The fixed core of a drone's outrunner motor carries the stator and both bearings, and closes the pod below it against spray. With heights from the arm's centre line, the pod offers a rim of 69.2 mm inside and 74 mm outside at z = 6 and four pillars at z = 3 with 3.4 mm holes on a 60 mm circle; the stator has a 24 mm bore from z = 10.5 to 25.5 and three phase leads that go down at 23 mm radius, and the bell turns from z = 8 upward. The 6 mm shaft runs in two 626 bearings, 19 mm outside and 6 mm wide, at z = 3 to 9 and 18 to 24, the upper preloaded by a spring washer 1 mm high under its outer ring, and pulls up on the lower with 90 N at 5,400 rpm; a 23 mm dust cover goes under the lower bearing, and 3,000 are needed a year.

Bearing fits and running true decide this part, so it is turned from 6061 bar.

A 24 mm tower carries the stator outside and the upper bearing inside, with 2.5 mm of wall round it. The lower bearing sits below, in the flange and the tower's 28 mm foot, with at least 4.5 mm round it. Between the bearings stands a lip, 8 mm thick with a 16 mm bore. The lower bearing pushes up against it with the rotor's thrust, and the spring washer rests on its other side. The lower seat is 18.99 mm, a press fit. The upper is 19.02 mm, so that its bearing can slide under the washer.

A 28 mm shoulder sets the stator's height. The flange is 4.2 mm thick inside the pod, enough for M3 threads, and 1.2 mm over the rim, which leaves 0.8 mm to the bell. A 12 mm hole passes the leads, and a recess 0.7 mm deep takes the dust cover.

The part in OpenSCAD (millimetres):

```openscad
// Stator base.

$fn = 192;
eps = 0.01;

POD_D = 74;
POD_TOP = 6;
MOTOR_PCD = 60;
MOTOR_SEAT = 3;
STATOR_Z = 10.5;
BASE_TOP = 7.2;
BASE_SPIGOT = 68.6;
TOWER_D = 24;
TOWER_FOOT = 28;
TOWER_TOP = 25.5;
TOWER_LIP = 16;
LEAD_HOLE = 12;  // shut round the leads with silicone sealant, like the spigot's seam
LEAD_R = 23;
BEARING_D = 19;
BEARING_W = 6;
BEARING_SEATS = [BEARING_D - 0.01, BEARING_D + 0.02];  // the lower is fixed (M7), the upper slides (G7)
PRELOAD_HIGH = 1;
BEARING_Z = [MOTOR_SEAT, 18];
COVER_D = 23;
COVER_SEAT = COVER_D + 1;  // its recess in the stator base, with room for the sealant and the gate's vestige
COVER_Z = MOTOR_SEAT + 0.7;
BOND = 0.02;  // glue line of the stator

function polar(r, angle) = [r * cos(angle), r * sin(angle)];

function bolt_circle(d) = [for (angle = [45, 135, 225, 315]) polar(d / 2, angle)];

function reversed(points) = [for (i = [len(points) - 1 : -1 : 0]) points[i]];

// A bearing's seat, from its chamfered mouth to the lip
function seat(d, mouth, lip) = [
    [BEARING_D / 2 + 0.4, mouth],
    [d / 2, mouth + 0.7 * sign(lip - mouth)],
    [d / 2, lip],
    [TOWER_LIP / 2, lip]
];

module holes(spots, d, start, end) {
    for (spot = spots)
        translate([spot[0], spot[1], start - eps])
            cylinder(d = d, h = end - start + 2 * eps);
}

BASE_OVER = [
    [TOWER_D / 2 - 0.5, TOWER_TOP],
    [TOWER_D / 2 - BOND, TOWER_TOP - 0.5],
    [TOWER_D / 2 - BOND, STATOR_Z],
    [TOWER_FOOT / 2, STATOR_Z],
    [TOWER_FOOT / 2, BASE_TOP],
    [POD_D / 2, BASE_TOP]
];
BASE_UNDER = [
    [BASE_SPIGOT / 2 - 0.5, MOTOR_SEAT],
    [BASE_SPIGOT / 2, MOTOR_SEAT + 0.5],
    [BASE_SPIGOT / 2, POD_TOP],
    [POD_D / 2, POD_TOP]
];
COVER_RECESS = [
    [COVER_SEAT / 2 + 0.2, MOTOR_SEAT],
    [COVER_SEAT / 2, MOTOR_SEAT + 0.2],
    [COVER_SEAT / 2, COVER_Z]
];
// the lip between them takes thrust from below and the wave washer from above
LOWER_SEAT = seat(BEARING_SEATS[0], COVER_Z, BEARING_Z[0] + BEARING_W);
UPPER_SEAT = seat(BEARING_SEATS[1], TOWER_TOP, BEARING_Z[1] - PRELOAD_HIGH);

module base() {
    difference() {
        rotate_extrude()
            polygon(concat(BASE_OVER, reversed(BASE_UNDER), COVER_RECESS, LOWER_SEAT, reversed(UPPER_SEAT)));
        holes(bolt_circle(MOTOR_PCD), 3, MOTOR_SEAT, BASE_TOP);
        holes([[LEAD_R, 0]], LEAD_HOLE, MOTOR_SEAT, BASE_TOP);
    }
}

base();
```
